This pulley drives a robot's wrist through a belt, from a small servo in the forearm. The driven pulley has 40 teeth for a 6 mm wide HTD belt of 3 mm pitch, and we want no speed change here.

From the motor's face outward: the shaft is 8 mm in diameter and ends at 25 mm, with a collar up to 4 mm, a 2 × 2 × 12 mm key and an M3 thread in its end. The belt's middle runs at 21.7 mm. A cover's inside lies at 30 mm. Two screw heads on the motor's mount reach 8 mm out, 27 mm from the axis.

A separate disc on the end will be the second belt guide, and its screw clamps the pulley. Peak torque is 0.92 Nm, at up to 3,030 rpm. It runs dry. 300 a year.

No speed change means 40 teeth here too: 40 × 3 / π = 38.2 mm pitch diameter, 37.44 mm over the tips. The blank is turned from 6061 bar, the grooves are milled and the keyway is broached. Hard anodising protects the teeth from wear.

The teeth are 7.2 mm long, which gives the belt 1.2 mm of play, and are centred on 21.7 mm. Behind them a 41 mm rim guides the belt. The front is left open for the separate disc. An 18 mm hub reaches back to the shaft's collar, which sets the pulley's position.

The front stands 0.3 mm beyond the shaft, so the end screw clamps the pulley through the disc. The key presses with 0.92 / 0.004 = 230 N on about 0.8 × 10 mm of keyway, or 29 MPa, which aluminium stands.

CAD program (build123d, mm):

```python
"""J5 motor pulley."""

import math
from collections import namedtuple
from build123d import *

LEAD_IN = 0.5
PITCH = {3: 0.5, 4: 0.7, 5: 0.8, 6: 1, 8: 1.25, 10: 1.5, 12: 1}
CLEARANCE = {3: 3.4, 4: 4.5, 5: 5.5, 6: 6.6, 8: 9, 10: 11}


def polar(radius, angle, about=(0, 0)):
    return about[0] + radius * math.cos(math.radians(angle)), about[1] + radius * math.sin(math.radians(angle))


def circle_of(count, d, first=0):
    return [polar(d / 2, first + 360 * k / count) for k in range(count)]


Motor = namedtuple("Motor", "watts frame pilot circle screw flange shaft reach key key_length end_screw stator brake encoder grams")
M750 = Motor(750, 80, 70, 90, 6, 8, 19, 35, 6, 22, 6, 86, 28, 20, 2800)
M1000 = M750._replace(watts=1000, stator=97, grams=3200)
M400 = Motor(400, 60, 50, 70, 5, 7, 14, 30, 5, 18, 5, 70, 28, 20, 1550)
M200 = Motor(200, 60, 50, 70, 5, 7, 14, 30, 5, 18, 5, 52, 28, 20, 1200)
M100 = Motor(100, 40, 30, 46, 4, 6, 8, 25, 2, 12, 3, 52, 26, 18, 650)
SHAFT_COLLAR = 4
KEY_SUNK = 0.6
Reducer = namedtuple("Reducer", "size d hub bore screw outer inner neck ring pilot pilot_height grams")
R32 = Reducer(32, 142, 110, 36, 5, 132, 100, 22, 24, 116, 3, 3150)
R20 = Reducer(20, 90, 70, 21, 3, 84, 62, 19, 14, 74, 3, 980)
R17 = Reducer(17, 80, 60, 19, 3, 74, 54, 16, 10, 64, 3, 650)
INPUT_SCREWS = 4
INPUT_WALL = 7
INPUT_PROUD = 2.5
Belt = namedtuple("Belt", "pitch pulley wheel teeth width face run_out", defaults=(0,))
BELT1, BELT2, BELT3 = Belt(5, 40, 40, 82, 12, 13.5), Belt(5, 40, 40, 107, 15, 15, 0.8), Belt(5, 20, 25, 99, 12, 13.5)
BELT4, BELT5 = Belt(5, 25, 25, 45, 9, 10.2), Belt(3, 40, 40, 125, 6, 7.2)
Groove = namedtuple("Groove", "pitch_line depth root tip back")  # the pitch line over the tips; depth, root and tip radius; the belt's back
HTD, FLANK_ANGLE = {5: Groove(0.57, 2.16, 1.56, 0.48, 1.7), 3: Groove(0.38, 1.28, 0.91, 0.3, 1.2)}, 7  # pulley grooves for 5M and 3M belts
PULLEY_FLANGE, PULLEY_PROUD, PULLEY_RECESS = 1.5, 0.3, 1.5


def length_of(reducer):
    return reducer.neck + reducer.ring


def input_end(reducer):
    return length_of(reducer) + reducer.pilot_height + INPUT_PROUD


J1_TEETH_END = 23
BREATHER_ANGLE = -44
SLANT_ANGLE = 40
J4_OUTPUT = 152
J4_MOTOR_FACE = 61.7
SIDES = {
    "+X": ((0, 1, 0), (0, 0, 1), (1, 0, 0)), "-X": ((0, 1, 0), (0, 0, 1), (-1, 0, 0)),
    "+Y": ((1, 0, 0), (0, 0, 1), (0, 1, 0)), "-Y": ((1, 0, 0), (0, 0, 1), (0, -1, 0)),
    "+Z": ((1, 0, 0), (0, 1, 0), (0, 0, 1)), "-Z": ((1, 0, 0), (0, 1, 0), (0, 0, -1)),
    "slant": tuple(tuple(Vector(v).rotate(Axis.Y, -SLANT_ANGLE)) for v in ((1, 0, 0), (0, 1, 0), (0, 0, 1))),
    "breather": ((*polar(1, BREATHER_ANGLE + 90), 0), (0, 0, 1), (*polar(1, BREATHER_ANGLE), 0)),
}
CENTRE = [(0, 0)]
Cut = namedtuple("Cut", "name kind side top bottom size spots inside", defaults=(CENTRE, 0))


def plane(side, out=0):
    u, v, way = map(Vector, SIDES[side])
    return Plane(way * out, u, u.cross(v))


def on(side, out=0, at=(0, 0), turn=0):
    """A place on a side, with z pointing out of it."""
    u, v, way = map(Vector, SIDES[side])
    return Plane(u * at[0] + v * at[1] + way * out, u, way).location * Rot(0, 0, turn)


def tangents(chain, grow=0):
    """For each circle of a chain (anticlockwise; hollow ones have a negative radius): where its arc starts, its middle, its end, its radius."""
    ways = [math.degrees(math.atan2(b[1] - a[1], b[0] - a[0]) - math.acos((a[2] - b[2]) / math.dist(a[:2], b[:2]))) for a, b in zip(chain, [*chain[1:], chain[0]])]
    arcs = []
    for k, (u, v, radius) in enumerate(chain):
        sweep = (ways[k] - ways[k - 1]) % 360 - (360 if radius < 0 else 0)
        arcs.append((*(polar(radius + grow, ways[k - 1] + sweep * f, (u, v)) for f in (0, 0.5, 1)), radius + grow))
    return arcs


def contour(chain, grow=0):
    arcs = tangents(chain, grow)
    with BuildSketch() as sketch:
        with BuildLine():
            for k, (start, middle, end, _) in enumerate(arcs):
                Line(arcs[k - 1][2], start)
                ThreePointArc(start, middle, end)
        make_face()
    return sketch.face()


def polygon(points, radius=0, sharp=()):
    with BuildSketch() as sketch:
        with BuildLine():
            Polyline(*points, close=True)
        make_face()
        if radius:
            fillet([v for v in sketch.vertices() if all(math.dist((v.X, v.Y), points[k]) > 0.01 for k in sharp)], radius)
    return sketch.face()


def prism(face, side, low, high):
    return Solid.extrude(plane(side, low) * face, Vector(SIDES[side][2]) * (high - low))


def section(points):
    """Half the section of a round piece: (radius, z)."""
    return Plane.XZ * polygon(points)


def cutter(cut):
    """The solids that a machined feature takes away."""
    r, deep = cut.size / 2, cut.top - cut.bottom
    if cut.kind in ("face", "slot", "arc", "recess"):
        with BuildSketch() as sketch:
            if cut.kind == "face":
                (u0, v0), (u1, v1) = cut.spots
                with Locations(((u0 + u1) / 2, (v0 + v1) / 2)):
                    RectangleRounded(u1 - u0, v1 - v0, r)
            elif cut.kind == "slot":
                add([contour([(*a, r), (*b, r)]) for a, b in cut.spots])
            elif cut.kind == "arc":
                SlotArc(Edge.make_three_point_arc(*cut.spots), cut.size)
            else:
                add(contour(cut.spots))
        return [prism(face, cut.side, cut.bottom, cut.top) for face in sketch.faces()]
    if cut.kind == "tap":
        core, drilled = r - PITCH[cut.size] / 2, deep + 2 * PITCH[cut.size]
        half = [(0, 0), (r, 0), (r, -deep), (core, -deep), (core, -drilled), (0, -drilled - 0.6 * core)]
    elif cut.kind == "ream":
        half = [(0, 0), (r, 0), (r, -deep), (r - 0.1, -deep), (r - 0.1, -deep - 1), (0, -deep - 1 - 0.6 * (r - 0.1))]
    elif cut.kind == "seat":
        half = [(0, 0), (r + LEAD_IN, 0), (r, -LEAD_IN), (r, -deep), (0, -deep)]
    else:
        boss = cut.inside / 2 if cut.kind == "round" else 0
        half = [(boss, 0), (r, 0), (r, -deep), (boss, -deep)]
    hole = Solid.revolve(section(half), 360, Axis.Z)
    return [on(cut.side, cut.top, at) * hole for at in cut.spots]


def machine(cuts):
    """Takes the machined features out of the part that is being built."""
    for cut in cuts:
        add(cutter(cut), mode=Mode.SUBTRACT, clean=False)


Round = namedtuple("Round", "outer inner cuts", defaults=((), ()))


def stairs(z, *steps, inside=False, edge=0.4):
    """A contour of steps (diameter, up to z), with a lead-in on each edge that stands out."""
    out, points = -1 if inside else 1, []
    for k, (d, end) in enumerate(steps):
        before, after = (not 0 <= i < len(steps) or (d - steps[i][0]) * out > 2 * edge for i in (k - 1, k + 1))
        points += [(d / 2 - out * edge, z), (d / 2, z + edge)] if before else [(d / 2, z)]
        points += [(d / 2, end - edge), (d / 2 - out * edge, end)] if after else [(d / 2, end)]
        z = end
    return points


def half_section(piece):
    return section([*piece.outer, *(piece.inner[::-1] or [(0, piece.outer[-1][1]), (0, piece.outer[0][1])])])


def turned(piece):
    with BuildPart() as part:
        revolve(half_section(piece), Axis.Z)
        machine(piece.cuts)
    return part.part


def input_spots(r):
    return circle_of(INPUT_SCREWS, r.bore + INPUT_WALL, 45)


Pulley = namedtuple("Pulley", "belt blank top end motor reducer rim")


def tip_diameter(belt):
    return round(belt.pulley * belt.pitch / math.pi - 2 * HTD[belt.pitch].pitch_line, 2)


def rim_diameter(belt):
    return round(tip_diameter(belt) + 3.6)


def keyed_pulley(belt, m, rim=True, teeth_end=None):
    """z counts from the motor's face."""
    end, hub = m.reach + PULLEY_PROUD, m.shaft + 10
    top, nose = (teeth_end, [(hub, end)]) if teeth_end else (end, [])
    foot = top - belt.face - belt.run_out
    outer = stairs(SHAFT_COLLAR, (hub, foot - PULLEY_FLANGE), (rim_diameter(belt), foot), (tip_diameter(belt), top), *nose, edge=0.3)
    return Pulley(belt, Round(outer, stairs(SHAFT_COLLAR, (m.shaft, end), inside=True, edge=0.3)), top, end, m, None, rim)


def hollow_pulley(belt, r, hub=0):
    """z counts from the end of the reducer's input shaft."""
    top = hub + PULLEY_FLANGE + belt.face
    outer = stairs(-PULLEY_RECESS, (rim_diameter(belt), top - belt.face), (tip_diameter(belt), top), edge=0.3)
    inner = stairs(-PULLEY_RECESS, (r.bore + 2 * INPUT_WALL, 0), (r.bore, top), inside=True, edge=0.3)
    return Pulley(belt, Round(outer, inner, [Cut("screws", "drill", "+Z", top, -0.5, CLEARANCE[3], input_spots(r))]), top, top, None, r, True)


J4_HUB = J4_OUTPUT - input_end(R20) - PULLEY_FLANGE - (J4_MOTOR_FACE + M200.reach + PULLEY_PROUD)
PULLEYS = {
    "J1 motor pulley": keyed_pulley(BELT1, M750, False, J1_TEETH_END), "J1 hollow pulley": hollow_pulley(BELT1, R32),
    "J2 pulley": keyed_pulley(BELT2, M1000, True, M1000.reach + PULLEY_PROUD - BELT2.run_out), "J3 pulley": keyed_pulley(BELT3, M400, False), "J3 input pulley": keyed_pulley(BELT3._replace(pulley=BELT3.wheel), M400),
    "J4 motor pulley": keyed_pulley(BELT4, M200, False), "J4 hollow pulley": hollow_pulley(BELT4, R20, J4_HUB),
    "J5 motor pulley": keyed_pulley(BELT5, M100), "J5 hollow pulley": hollow_pulley(BELT5, R17),
}


def keyway_top(m):
    return m.shaft / 2 + (1 - KEY_SUNK) * m.key + 0.3


def flank(belt):
    """One side of the groove that lies on x: its floor, both ends of the straight flank, and where the tip radius runs into the outside."""
    g, outside = HTD[belt.pitch], tip_diameter(belt) / 2
    centre, apart = outside - g.depth + g.root, g.root + g.tip
    along, across = polar(centre, -FLANK_ANGLE)
    low = polar(g.root, 90 + FLANK_ANGLE, (centre, 0))
    high = polar(math.sqrt((outside - g.tip) ** 2 - (across + apart) ** 2) - along, FLANK_ANGLE, low)
    return (outside - g.depth, 0), low, high, tuple(v * outside / (outside - g.tip) for v in polar(g.tip, 90 + FLANK_ANGLE, high))


def pulley_groove(belt):
    g, (floor, low, high, crest) = HTD[belt.pitch], flank(belt)
    with BuildSketch() as sketch:
        with BuildLine():
            RadiusArc(floor, low, g.root)
            Line(low, high)
            RadiusArc(high, crest, -g.tip)
            Polyline(crest, (crest[0] + 1, crest[1]), (crest[0] + 1, 0))
            mirror(about=Plane.XZ)
        make_face()
    return sketch.face()


def run_out(p):
    """The groove at the foot of the teeth: diameter, z of the rim's face, width."""
    return round(tip_diameter(p.belt) - 2 * HTD[p.belt.pitch].depth - 0.5, 1), p.top - p.belt.face - p.belt.run_out, p.belt.run_out


p = PULLEYS["J5 motor pulley"]

with BuildPart() as part:
    add(turned(p.blank))
    if p.belt.run_out:
        d, foot, wide = run_out(p)
        machine([Cut("run-out", "round", "+Z", foot + wide, foot, rim_diameter(p.belt), CENTRE, d)])
    with BuildSketch(Plane.XY.offset(p.top)):
        with PolarLocations(0, p.belt.pulley):
            add(pulley_groove(p.belt))
    extrude(amount=-p.belt.face, mode=Mode.SUBTRACT)
    if p.motor:
        with BuildSketch():
            Rectangle(keyway_top(p.motor), p.motor.key, align=(Align.MIN, Align.CENTER))
        extrude(amount=p.end, mode=Mode.SUBTRACT)

result = part.part
```
